- Holds the outer ring of a ball bearing, 60 × 78 × 10 mm, that steadies one side of a robot's wrist. A reducer on the other side locates the wrist along the axis.
- Datum: a milled face on the forearm's fork, square to the wrist's axis. The bearing's inner ring is fixed on a 60 mm trunnion, 0.3 mm outside that face.
- The face has a 72 mm opening and six M4 threads on an 88 mm circle, the first at 30°. Their place may be 0.2 mm off the reducer's axis, and nothing on the fork centres the part.
- Room: 101 mm across; a belt passes 22 mm from the face.
- Load: about 100 N across the axis, 300 N in quick moves.
- Closed, dry space. 200 a year.

The reducer already fixes the wrist's axis, so a second fixed centre would force the bearing. The part therefore has no pilot. It is pushed over the bearing, finds its own place, and is then screwed down. The 4.5 mm holes let it shift 0.25 mm on M4 screws. Friction holds it: with 2.5 kN a screw, 6 × 2,500 × 0.12 = 1,800 N against 300.

Along the axis the bearing must float as well. The seat is 78.02 mm across and 10.6 mm deep, which leaves 0.3 mm on each side of the ring. A thin lip, open to 73 mm, covers the ring and clears the trunnion.

Outside it is 97 mm across and 12 mm long; the screw heads then end 16 mm from the face, short of the belt. C45 keeps the 2.7 mm wall between seat and screw holes stiff. Seat and mounting face are turned in one chucking, so they are square to each other.

The part in build123d (millimetres):

```python
"""Support housing. z points outward along the wrist's axis; the fork's milled face is at z = 70, not at 0."""

import math
from collections import namedtuple
from build123d import *

CENTRE = (0, 0)
FLOOR = Location()
LEAD_IN = 0.5
BOND = 0.02
CLEARANCE = {3: 3.4, 4: 4.5, 5: 5.5, 6: 6.6, 8: 9, 10: 11, 12: 13.5}
O_RAMP = (2.5, 30)


def circle_of(diameter, count, start=0, about=CENTRE):
    angles = [math.radians(start + 360 * k / count) for k in range(count)]
    return [(about[0] + diameter / 2 * math.cos(a), about[1] + diameter / 2 * math.sin(a)) for a in angles]


BEARING_6812 = (60, 78, 10)
SUPPORT_Y = -70
SUPPORT_HOUSING, SUPPORT_FLOAT, SUPPORT_SCREWS = (97, 12), 0.3, circle_of(88, 6, 30)


def point(axis, along, spot=CENTRE):
    u, v = spot
    return Vector({"X": (along, u, v), "Y": (u, along, v), "Z": (u, v, along)}[axis])


def level(axis, along):
    """The sketch plane across an axis."""
    return {"X": Plane.YZ.offset(along), "Y": Plane.XZ.offset(-along), "Z": Plane.XY.offset(along)}[axis]


def facing(axis, along, spot=CENTRE, sign=1, turn=0):
    """A place whose z points along the axis, or against it."""
    across = (0, 1, 0) if axis == "X" else (1, 0, 0)
    return Plane(point(axis, along, spot), across, point(axis, sign)).location * Rot(0, 0, turn)


def outline(corners):
    """A face from corners (u, v, radius)."""
    edges, ends = [], []
    for before, (u, v, *radius), after in zip(corners[-1:] + corners[:-1], corners, corners[1:] + corners[:1]):
        corner = Vector(u, v)
        back, on = (Vector(*before[:2]) - corner).normalized(), (Vector(*after[:2]) - corner).normalized()
        if radius and radius[0]:
            half = math.acos(back.dot(on)) / 2
            reach, bulge = radius[0] / math.tan(half), radius[0] / math.sin(half) - radius[0]
            ends.append((corner + back * reach, corner + on * reach))
            edges.append([Edge.make_three_point_arc(ends[-1][0], corner + (back + on).normalized() * bulge, ends[-1][1])])
        else:
            ends.append((corner, corner))
            edges.append([])
    lines = [Edge.make_line(a[1], b[0]) for a, b in zip(ends, ends[1:] + ends[:1])]
    face = Face(Wire([edge for arc, line in zip(edges, lines) for edge in (*arc, line)]))
    return face if face.normal_at().Z > 0 else -face


def corners_of(u0, u1, v0, v1, radius=0, grow=0):
    return [(u0 - grow, v0 - grow, radius), (u1 + grow, v0 - grow, radius), (u1 + grow, v1 + grow, radius), (u0 - grow, v1 + grow, radius)]


def extruded(axis, start, end, shape, edge=0):
    """A prism between two levels; edge rounds the rim at its end."""
    face = level(axis, start) * (outline(shape) if isinstance(shape, list) else shape.face())
    solid = Solid.extrude(face, point(axis, end - start))
    return solid.fillet(edge, solid.faces().sort_by(Axis((0, 0, 0), point(axis, end - start)))[-1].edges()) if edge else solid


def prism(axis, start, end, shape, mode=Mode.ADD, edge=0):
    add(extruded(axis, start, end, shape, edge), mode=mode)


def cylinder(axis, start, end, d, spot=CENTRE, d_end=None):
    plane = Plane(facing(axis, start, spot, math.copysign(1, end - start)))
    if d_end is None:
        return Solid.make_cylinder(d / 2, abs(end - start), plane)
    return Solid.make_cone(d / 2, d_end / 2, abs(end - start), plane)


def boss(axis, start, end, d, spots=(CENTRE,), d_end=None, mode=Mode.ADD, edge=0):
    """Round bosses between two levels, straight or tapered; edge rounds the rim at their end."""
    solids = [cylinder(axis, start, end, d, spot, d_end) for spot in spots]
    if edge:
        solids = [s.fillet(edge, s.edges().filter_by(GeomType.CIRCLE).sort_by(Axis((0, 0, 0), point(axis, end - start)))[-1:]) for s in solids]
    add(solids, mode=mode)


def spin(profile, mode=Mode.ADD):
    """Revolves a profile of (radius, z) about Z."""
    revolve(Plane.XZ * outline(list(profile)), Axis.Z, mode=mode)


def broken(profile, size=LEAD_IN):
    """A turned profile with a chamfer at each corner that has a third entry."""
    points = []
    for before, (r, z, *mark), after in zip(profile[-1:] + profile[:-1], profile, profile[1:] + profile[:1]):
        corner = Vector(r, z)
        ends = [corner + (Vector(*side[:2]) - corner).normalized() * size * mark[0] for side in (before, after)] if mark else [corner]
        points += [(round(end.X, 4), round(end.Y, 4)) for end in ends]
    return points


Cut = namedtuple("Cut", "name kind axis top floor d spots core pitch place", defaults=((CENTRE,), 0, None, None))


def lead_of(cut):
    """Length and half angle of a seat's lead-in."""
    return O_RAMP if cut.kind == "ramp" else (LEAD_IN, 45)


def tap_drill(cut):
    """Diameter and full depth of the hole under a thread."""
    return round(cut.d - cut.pitch + 0.01, 1), abs(cut.floor - cut.top) + 2 * cut.pitch


def machine(cuts):
    tools = []
    for cut in cuts:
        inward = math.copysign(1, cut.floor - cut.top)
        if cut.kind in ("skim", "pad"):
            tools.append(extruded(cut.axis, cut.top - inward, cut.floor, corners_of(*cut.d)))
            continue
        r, depth, above = cut.d / 2, abs(cut.floor - cut.top), -0.5 * (cut.kind != "groove")
        if cut.kind == "tap":
            drill, deep = tap_drill(cut)
            profile = [(0, above), (r, above), (r, depth), (drill / 2, depth), (drill / 2, deep), (0, deep + 0.3 * drill)]
        elif cut.kind in ("seat", "ramp"):
            length, angle = lead_of(cut)
            mouth = r + length * math.tan(math.radians(angle))
            profile = [(0, above), (mouth, above), (mouth, 0), (r, length), (r, depth), (0, depth)]
        else:
            profile = [(0, above), (r, above), (r, depth), (0, depth + 0.6 * r * (cut.kind in ("drill", "ream")))]
        tool = Solid.revolve(Plane.XZ * outline(profile), 360, Axis.Z)
        tools += [(cut.place or FLOOR) * facing(cut.axis, cut.top, spot, inward) * tool for spot in cut.spots]
    batches = []
    for tool in tools:  # tools that don't meet are taken away together
        box = tool.bounding_box()
        batch = next((b for b in batches if not any(box.overlaps(other) for _, other in b)), None)
        batches.append([(tool, box)]) if batch is None else batch.append((tool, box))
    for batch in batches:
        add([tool for tool, _ in batch], mode=Mode.SUBTRACT)


def involute(module, teeth, backlash, steps=(0, 0.5, 1)):
    """Radius and half the tooth's angle at steps from the foot of the flank to the tip; and the root radius."""
    pitch = module * teeth / 2
    base, root = pitch * math.cos(math.radians(20)), pitch - 1.25 * module
    roll = lambda r: math.tan(a := math.acos(base / r)) - a
    foot = max(base, root)
    radii = [foot + step * (pitch + module - foot) for step in steps]
    return [(r, (math.pi * module / 2 - backlash) / (2 * pitch) + roll(pitch) - roll(r)) for r in radii], root


def polar(radius, angle):
    return Vector(radius * math.cos(angle), radius * math.sin(angle))


def gear_face(module, teeth, backlash):
    flank, root = involute(module, teeth, backlash)
    edges, step = [], 2 * math.pi / teeth
    for middle in (k * step for k in range(teeth)):
        rise, fall = [polar(r, middle - a) for r, a in flank], [polar(r, middle + a) for r, a in flank[::-1]]
        feet = polar(root, middle - flank[0][1]), polar(root, middle + flank[0][1])
        stems = [Edge.make_line(feet[0], rise[0]), Edge.make_line(fall[-1], feet[1])] if flank[0][0] > root else []
        edges += [*stems[:1], Edge.make_three_point_arc(*rise), Edge.make_three_point_arc(rise[-1], polar(flank[-1][0], middle), fall[0]), Edge.make_three_point_arc(*fall), *stems[1:],
                  Edge.make_three_point_arc(feet[1], polar(root, middle + step / 2), polar(root, middle + step - flank[0][1]))]
    return Face(Wire(edges))


SUPPORT_Z = SUPPORT_FLOAT - SUPPORT_Y
SUPPORT_END, SUPPORT_FLOOR, SUPPORT_BORE = SUPPORT_HOUSING[1] - SUPPORT_Y, SUPPORT_Z + BEARING_6812[2] + SUPPORT_FLOAT, (BEARING_6812[1] + BOND) / 2
SUPPORT_PROFILE = [(SUPPORT_BORE, -SUPPORT_Y, 1), (SUPPORT_HOUSING[0] / 2, -SUPPORT_Y, 1), (SUPPORT_HOUSING[0] / 2, SUPPORT_END, 1), (SUPPORT_BORE - 2.5, SUPPORT_END, 0.6), (SUPPORT_BORE - 2.5, SUPPORT_FLOOR), (SUPPORT_BORE, SUPPORT_FLOOR)]
SUPPORT_CUTS = [Cut("screws", "drill", "Z", SUPPORT_END, -SUPPORT_Y - 1, CLEARANCE[4], SUPPORT_SCREWS)]
profile = SUPPORT_PROFILE
cuts = SUPPORT_CUTS
teeth = None

with BuildPart() as piece:
    spin(broken(profile))
    if teeth:
        module, count, start, end, backlash = teeth
        with BuildPart(mode=Mode.SUBTRACT):
            boss("Z", start, end, module * (count + 4))
            prism("Z", start, end, gear_face(module, count, backlash), Mode.SUBTRACT)
    machine(cuts)

result = piece.part
```
